A toy quadcopter's battery slides in from behind, under the circuit board, and rattles unless something presses it down. Design that something.

Take the board's flat underside as datum. The cell's top lies 5.35 mm below it, and 4.8 mm below once the cell has swollen with age. The cell is 17 mm wide with a rounded front edge, and arrives parallel to the board. It is a soft pouch, so nothing hard may bear on it. The pack weighs 4.5 g, and a child must be able to push it in and pull it out.

Near the cell's middle, a patch of the board 16 mm wide and 12 mm long is free. The part must stay on the board while batteries come and go. We need 300,000 a year, at next to no cost.

Soft foam suits a pouch cell: it presses without a hard point and gives way as the cell swells. The pad stands 6.7 mm tall in a 5.35 mm gap, so a new cell squeezes it by a fifth and a swollen one by 28%.

A square block would catch the incoming cell. I therefore slope the lower rear corner at 30° over a rise of 2.2 mm. That leaves the rear end 4.5 mm tall, so the cell's front edge passes 0.85 mm beneath it, meets the slope and squeezes the foam gradually.

The profile is 8 mm long and is die cut from 8 mm sheet, with the slope in the cutting line, so one stroke gives the finished shape. The pad is then turned on edge: its long straight side goes against the board, with 7 x 8 mm for double-sided tape. The corners are rounded to 0.5 mm.

The model, in CadQuery:

```python
"""Battery pad. As cut, not yet squeezed. Drawn on its side: the board's underside is at y = 0, y points up and -x to the rear.
Stuck under the board by its long edge; the cell slides in along the slope, and is pressed down."""

import math
import cadquery as cq

PAD_L = 8
PAD_W = 8
PAD_H = 6.7
PAD_R = 0.5
PAD_RISE = 2.2
PAD_SLOPE = 30

run = PAD_RISE / math.tan(math.radians(PAD_SLOPE))

pad = (
    cq.Workplane("XY")
    .polyline([
        (-PAD_L / 2, 0),
        (-PAD_L / 2, PAD_RISE - PAD_H),
        (run - PAD_L / 2, -PAD_H),
        (PAD_L / 2, -PAD_H),
        (PAD_L / 2, 0),
    ])
    .close()
    .extrude(PAD_W)
    .edges("|Z")
    .fillet(PAD_R)
)

result = pad
```
